- Purpose: close the hand hole over the gas charging valves in a lunar lander's top plate. It is fitted after charging, with gloves on.
- Datum: centre of the hole, on the plate's upper face.
- The hole is 150 mm across. Four M4 threads lie on a 168 mm circle, at 45 degrees to the hole's axes.
- The plate is flat 6061, 1.52 mm thick, and nothing stands on it within 110 mm of the datum.
- Screws are M4 × 6 button heads; the threads run from 0.9 mm above the plate's underside to 2 mm below it.
- No pressure acts on it. Launch gives 7 g on its own mass.
- Sunlight, vacuum and dust.
- Four a year.

This cover carries only itself, so a flat laser-cut disc is enough. I use the plate's own alloy and thickness, 6061 at 1.52 mm: both then expand alike, and one sheet serves both.

The disc is 182 mm across. It overlaps the hole by 16 mm all round and leaves 4.75 mm of metal outside each screw hole. It weighs about 107 g, so at 7 g its four screws share 7 N.

The holes are 4.5 mm for M4, which gives 0.5 mm of play for a cover that is fitted last, with gloves on. Cover and plate together are 3 mm thick, so the 6 mm screw reaches 3 mm below the plate and fills the whole thread. There is no seal, as the bay below is open to vacuum anyway.

CAD program (build123d, mm):

```python
"""Hatch."""

from math import cos, radians, sin
from build123d import *

CLEAR = {3: 3.4, 4: 4.5, 5: 5.5, 6: 6.6}
TOP_T = 1.52
HATCH_PCD = 168


def ring(pcd, count, start=0):
    return [(pcd / 2 * cos(a), pcd / 2 * sin(a)) for a in (radians(start + 360 * k / count) for k in range(count))]


HATCH_SCREWS = ring(HATCH_PCD, 4, 45)

with BuildPart() as cover:
    with BuildSketch():
        Circle(HATCH_PCD / 2 + 7)
        with Locations(HATCH_SCREWS):
            Circle(CLEAR[4] / 2, mode=Mode.SUBTRACT)
    extrude(amount=TOP_T)

result = cover.part
```
